Digging bucket, 300 mm wide: this part is its floor, curve and back in one.

Datum: the wrist pin; x toward the teeth, y up, with the floor level.
- Two side plates, 288 mm apart inside, close the ends and are welded on.
- An 8 mm cutting lip is welded to the floor's front edge at x = 242. Its underside is 289 mm below the pin.
- Two ears, 96 mm apart inside, are welded to the outside of the back.
- When the bucket is fully curled the dipper, 80 mm wide, enters between the ears. The back's top edge must stay open there for 25 mm.
- Breakout of about 2.1 kN m passes from the ears to the sides through two cross beams inside.
- Soil must slide out freely.
- Wet, abrasive soil.
- 40 a year.

Because the cross beams carry the breakout, the shell only has to hold soil and tie the sides together. Sheet of 4 mm S355 does that and keeps the bucket light at the end of the arm. The lip in front of it takes the hardest wear.

The floor is straight for 142 mm, then one curve of 115 mm outer radius turns through 120 degrees into a straight back of 104 mm. A single large radius leaves no corner for soil to stick in, and it can be rolled without a tool of its own.

The flat blank is about 483 × 288 mm. The laser also cuts the notch in its top edge: 96 mm wide, so it ends at the ears, and 26 mm deep, with 6 mm corners that don't start a crack. After rolling, the shell is welded between the sides and powder coated with them.

CAD program (build123d, mm):

```python
"""Bucket shell."""

import math
from build123d import *

NARROW, WIDE, BROAD = 62, 90, 134  # lengths of the bosses
FORK = {NARROW: 34, WIDE: 48, BROAD: 70}  # half the gap of the fork round each
CHEEK_T = 6
BUCKET_HALF = 150
SHELL_T = 4
SHELL_R = 115
SHELL_CENTRE = (100, -174)
SHELL_FLOOR = 142
SHELL_BACK = 104
SHELL_WRAP = 120
SHELL_NOTCH = 26  # between the ears, for the dipper when the bucket is curled


def turned(point, angle, origin=(0, 0)):
    """A point of a link's frame in the frame that carries it."""
    c, s = math.cos(math.radians(angle)), math.sin(math.radians(angle))
    return origin[0] + point[0] * c - point[1] * s, origin[1] + point[0] * s + point[1] * c


back = -90 - SHELL_WRAP
with BuildPart() as shell:
    with BuildSketch():
        with BuildLine():
            for radius in (SHELL_R, SHELL_R - SHELL_T):
                CenterArc(SHELL_CENTRE, radius, -90, -SHELL_WRAP)
            Polyline(*[turned(p, back, SHELL_CENTRE) for p in ((SHELL_R, 0), (SHELL_R, -SHELL_BACK), (SHELL_R - SHELL_T, -SHELL_BACK), (SHELL_R - SHELL_T, 0))])
            Polyline(*[turned(p, -90, SHELL_CENTRE) for p in ((SHELL_R, 0), (SHELL_R, SHELL_FLOOR), (SHELL_R - SHELL_T, SHELL_FLOOR), (SHELL_R - SHELL_T, 0))])
        make_face()
    extrude(amount=BUCKET_HALF - CHEEK_T, both=True)
    with BuildSketch(Plane(Location(SHELL_CENTRE, back) * Pos(SHELL_R, -SHELL_BACK) * Rot(0, 90, 0))):
        RectangleRounded(2 * FORK[WIDE], 2 * SHELL_NOTCH, 6)
    extrude(amount=-SHELL_T, mode=Mode.SUBTRACT)

result = shell.part
```
